A robotic mower needs a driven rear wheel, 30,000 a year, to carry a moulded-on rubber tyre 39 mm wide whose bore is 186 mm. Take the tyre's inner side face as datum and measure outward. The 12 mm shaft has two flats, 9 mm across, from 11 to 28 mm, and an M5 thread in its end for a screw with a 15 mm washer. A fixed bearing nose, 28.4 mm across, reaches to 6.5 mm. A trim cover, 176 mm across, closes the outside, the underside of its rim at 37.5 mm. It has five notches, open from 70 mm radius outward, 23 mm wide there and 44 mm at the cover's edge, which the wheel should fill to within about 1 mm of the cover's face, and at each a 14 mm wide hook that reaches out to 71 mm radius and catches at 29 mm. In the worst case the wheel bears the mower's whole 108 N and a torque of 6 N m, in mud and sun.

I mould the wheel in glass-filled polypropylene: stiff enough for the hub, and a polypropylene-based rubber will weld to it. The bore has two flats. At 6 N m they bear about 17 MPa on average over their 17 mm length, and twice that at their edges, which this material takes.

A 3.2 mm disc forms the inner side and steps in 11 mm at the hub, so the fixed nose can stand inside the wheel. Ten ribs, 2 mm thick at their edges, run from hub to rim and carry the weight. The rim is 3.5 mm thick in the middle and crowned by 0.7 mm, which gives its outside 2° of draft each way. The crown alone wouldn't keep the tyre on, since rubber passes it with under 1% of stretch; the weld does. A side force of 108 N shears the weld by only about 0.005 MPa.

Five pads fill the cover's notches, each with a lip for the cover's hook. The lips are undercuts, so windows in the disc let the mould reach them from the inner side, and the ribs pass between these windows. Five short ribs support the cover's face.

CAD program (CadQuery, mm):

```python
"""Wheel."""

import math
import cadquery as cq

FINE_DRAFT = 0.6  # bosses, ribs and deep pockets
WHEEL_X, WHEEL_W = 164, 39  # inner face (from the mower's middle, like the shaft's step and end below), width; the wheel is drawn with this face at z = 0
RIM_R = 93
SPOKES = 5
AXLE_D, AXLE_FLAT = 12, 4.5  # two flats, 9 across
AXLE_STEP, AXLE_END = 175, 192


def tan(angle):
    return math.tan(math.radians(angle))


def turned(profile):
    """A profile of (radius, z) revolved about the upright."""
    return cq.Workplane("XZ").polyline(profile).close().revolve(360, (0, 0), (0, 1))


def rib(x0, x1, root, tip, t=1.6):
    """A drafted rib along +x, t thick at its tip."""
    grow = 2 * (tip - root) * tan(FINE_DRAFT)
    return (
        cq.Workplane("XY", origin=((x0 + x1) / 2, 0, root))
        .rect(x1 - x0 + grow, t + grow)
        .extrude(tip - root, taper=FINE_DRAFT)
    )


SPOKE_ANGLES = [k * 360 / SPOKES for k in range(SPOKES)]
CAP_Z, PAD_R = WHEEL_W - 1.5, 70  # underside of the cover's rim; inner edge of its notches
HUB_RECESS, HUB_TOP = AXLE_STEP - WHEEL_X, AXLE_END - WHEEL_X  # the washer seats on the shaft's end
BARB_Z = WHEEL_W - 10


def around(part, angles=SPOKE_ANGLES):
    solid = part.val()
    return cq.Workplane("XY").newObject(
        [solid.moved(cq.Location((0, 0, 0), (0, 0, 1), a)) for a in angles]
    )


def notch(inner, grow=0):
    """A notch of the wheel cover, lying on +x."""
    x, y0, y1 = inner - grow, 11.5 + grow, 27 + grow * 1.2
    return (
        cq.Sketch()
        .polygon([(x, -y0), (92, -y1), (92, y1), (x, y0), (x, -y0)])
        .vertices("<X")
        .fillet(2)
    )


def rim_profile(inner):
    """The rim's section; its outside is crowned, which gives it draft both ways."""
    return [(inner, 0), (RIM_R - 0.7, 0), (RIM_R, WHEEL_W / 2), (RIM_R - 0.7, WHEEL_W), (inner + 0.4, WHEEL_W)]


def wheel_window():
    """Opening under a pad, through which the mould reaches its underside."""
    top = WHEEL_W - 3
    r = RIM_R - 3.3
    bound = cq.Solid.makeCone(r + (top + 1) * tan(FINE_DRAFT), r, top + 1, cq.Vector(0, 0, -1))
    return (
        cq.Workplane("XY", origin=(0, 0, top))
        .placeSketch(notch(PAD_R - 2.5, 0.5))
        .extrude(-(top + 1), taper=-FINE_DRAFT)
        .intersect(cq.Workplane(obj=bound))
    )


# disc and hub
floor = HUB_RECESS + 3
wheel = turned([
    (0, HUB_RECESS), (17.5, HUB_RECESS), (18.5, 0), (RIM_R - 2, 0), (RIM_R - 2, 3.2), (21.3, 3.2), (20.3, floor),
    (9.8 + (HUB_TOP - floor) * tan(FINE_DRAFT), floor), (9.8, HUB_TOP), (0, HUB_TOP),
])
wheel = wheel.union(turned(rim_profile(RIM_R - 3.7)))
wheel = wheel.cut(around(wheel_window()))

spoke = rib(8, RIM_R - 2.5, 1, HUB_TOP - 1, 2).cut(
    cq.Workplane("XY", origin=(0, 0, -1)).circle(18.5).extrude(HUB_RECESS + 2)
)
wheel = wheel.union(around(spoke, [a + turn for a in SPOKE_ANGLES for turn in (24, 48)]))

pad = (
    cq.Workplane("XY", origin=(0, 0, WHEEL_W - 3))
    .placeSketch(notch(PAD_R + 0.3, -0.6))
    .extrude(3)
    .intersect(cq.Workplane("XY").circle(RIM_R - 2).extrude(50))
)
wheel = wheel.union(around(pad))

# a slot in each pad
slot = (
    cq.Workplane("XY", origin=(PAD_R + 4.5, 0, WHEEL_W - 1.2))
    .placeSketch(cq.Sketch().rect(4, 17).vertices().fillet(1.5))
    .extrude(2.2, taper=-10)
)
wheel = wheel.cut(around(slot))

# lips that the cover snaps under
lip = (
    cq.Workplane("XY", origin=(PAD_R + 1.3, 0, WHEEL_W - 3))
    .rect(2, 16)
    .extrude(BARB_Z - (WHEEL_W - 3), taper=FINE_DRAFT)
)
wheel = wheel.union(around(lip))

wheel = wheel.union(around(rib(52, 62, 1, CAP_Z + 0.75, 1.6)))  # the cover rests on these

axle = (
    cq.Workplane("XY")
    .circle((AXLE_D + 0.1) / 2)
    .extrude(WHEEL_W)
    .intersect(cq.Workplane("XY").rect(2 * (AXLE_FLAT + 0.05), 2 * AXLE_D).extrude(WHEEL_W))
)
wheel = wheel.cut(axle)

result = wheel
```
